When a breaker truck rolls into its cabinet, its case must be earthed through a rail 10 mm thick, centred 304 mm off the truck's centre line (y) with its top 32 mm above the floor (z), and the part wanted joins the case to the sprung jaws that grip this rail. The case floor, with its top at z 66, has three Ø11 holes at y 266, x −45, 0 and 45, and beside them an opening 146 mm long from y 290 to 380; the two pairs of jaws are centred on x ±43 with flats 40 long, reach from z 18 to 54, and slide on Ø8 pins at z 43, 9 mm either side of each pair's middle. The entering rail has to spread the jaws, and a fault sends 25 kA through the part for 4 s; 400 a year.

The current has to come off a flat floor and go down to a rail on edge, so the bar is an angle: one leg on the floor, the other hanging through the opening. Copper plate, laser cut, folded once and silver plated, does this without a joint.

It is 8 mm thick, 2 less than the rail, so each jaw is pushed out 1 mm as the rail enters. At 130 mm long it covers both pairs of jaws. Through the row of M10 holes (130 − 33) × 8 = 776 mm² remain, or 32 A/mm² in a fault, which warms the copper by only some 20 K in 4 s.

The inside bend radius of 8, which copper 8 mm thick can take, leaves the hanging leg flat up to z 58, 4 mm above the jaws, and the other leg flat to y 292, 2 mm past the edge of the opening. A radius of 12 would still clear the jaws, but it would leave the other leg flat only to y 288, while the floor runs on to y 290: the bend would foul the edge of the opening by 0.17 mm, and the leg wouldn't lie flat on the floor. The floor's bare pad, 40 mm wide, ends at y 286; its designer is asked to leave the floor bare for 4 mm more, up to the opening, so that no paint holds the leg off. The bar's lower edge stops at z 35, 3 mm above the rail. The pins slide in 8.2 mm holes; only 3.9 mm of copper is left under them, which is enough because they carry just the jaws.

The part in build123d (millimetres):

```python
"""Earth bar. Its web hangs over the cabinet's earthing rail and carries the jaws"""

from math import atan2, cos, degrees, radians, sin
from build123d import *

floor_z = 66
earth_bar_y, earth_bolts, earth_pad = 266, (17, 62, 107), (130, 40)  # the pad is left bare on both faces of the floor
earth_rail_y, earth_rail_top = 304, 32  # the cabinet's earthing rail, 30 x 10 on edge along the whole travel
earth_bar_t, earth_bar_bend = 8, 8  # thinner than the rail, which so spreads the jaws against their springs; the bend starts 2 past the floor's edge
earth_jaw_xs = (-43, 43)
earth_pins = [(-9, 43), (9, 43)]
X, Y, Z = Vector(1, 0, 0), Vector(0, 1, 0), Vector(0, 0, 1)


def polar(r, angle, centre=(0, 0)):
    return centre[0] + r * cos(radians(angle)), centre[1] + r * sin(radians(angle))


def bearing_of(a, b):
    """The angle at which b lies from a."""
    return degrees(atan2(b[1] - a[1], b[0] - a[0]))


def about(centre, spots):
    return [(centre[0] + u, centre[1] + v) for u, v in spots]


def shifted(spots, du=0, dv=0):
    return about((du, dv), spots)


def across(axis, at):
    return {"X": Plane.YZ.offset(at), "Y": Plane.XZ.offset(-at), "Z": Plane.XY.offset(at)}[axis]


def pad(sketch, axis, start, end, mode=Mode.ADD, draft=0):
    way = {"X": X, "Y": Y, "Z": Z}[axis] * (1 if end > start else -1)
    faces = [face if face.normal_at().dot(way) > 0 else -face for face in (across(axis, start) * sketch).faces()]
    extrude(faces, amount=abs(end - start), dir=way, taper=draft, mode=mode)


def cut(sketch, axis, start=-2000, end=2000, draft=0):
    pad(sketch, axis, start, end, Mode.SUBTRACT, draft)


def discs(d, *spots):
    with BuildSketch(mode=Mode.PRIVATE) as sketch:
        with Locations(*(spots or [(0, 0)])):
            Circle(d / 2)
    return sketch.sketch


def outline(*corners):
    """A polygon; a third number rounds that corner."""
    face = Face(Wire.make_polygon([c[:2] for c in corners]))
    for u, v, r in (c for c in corners if len(c) == 3):
        face = face.fillet_2d(r, [face.vertices().sort_by_distance((u, v, 0))[0]])
    return Sketch([face if face.normal_at().Z > 0 else -face])


def folded(t, *line, r=None):
    """The section of a sheet of thickness t along its middle line, bent to an inside radius of r, or else of t."""
    ways, r = [bearing_of(a, b) for a, b in zip(line, line[1:])], r or t
    sides = {1: [], -1: []}
    for point, before, after in zip(line, ways[:1] + ways, ways + ways[-1:]):
        bend = (after - before + 180) % 360 - 180
        for side, corners in sides.items():
            corner = polar(t / 2 / cos(radians(bend / 2)), before + bend / 2 + 90 * side, point)
            corners.append((*corner, r if bend * side > 0 else r + t) if abs(bend) > 1 else corner)
    return outline(*sides[-1], *sides[1][::-1])


z, half = floor_z + earth_bar_t / 2, earth_pad[0] / 2
with BuildPart() as part:
    pad(folded(earth_bar_t, (earth_bar_y - earth_pad[1] / 2, z), (earth_rail_y, z), (earth_rail_y, earth_rail_top + 3), r=earth_bar_bend), "X", -half, half)
    cut(discs(11, *[(x - earth_bolts[1], earth_bar_y) for x in earth_bolts]), "Z")
    cut(discs(8.2, *[spot for x in earth_jaw_xs for spot in shifted(earth_pins, x)]), "Y")

result = part.part
```
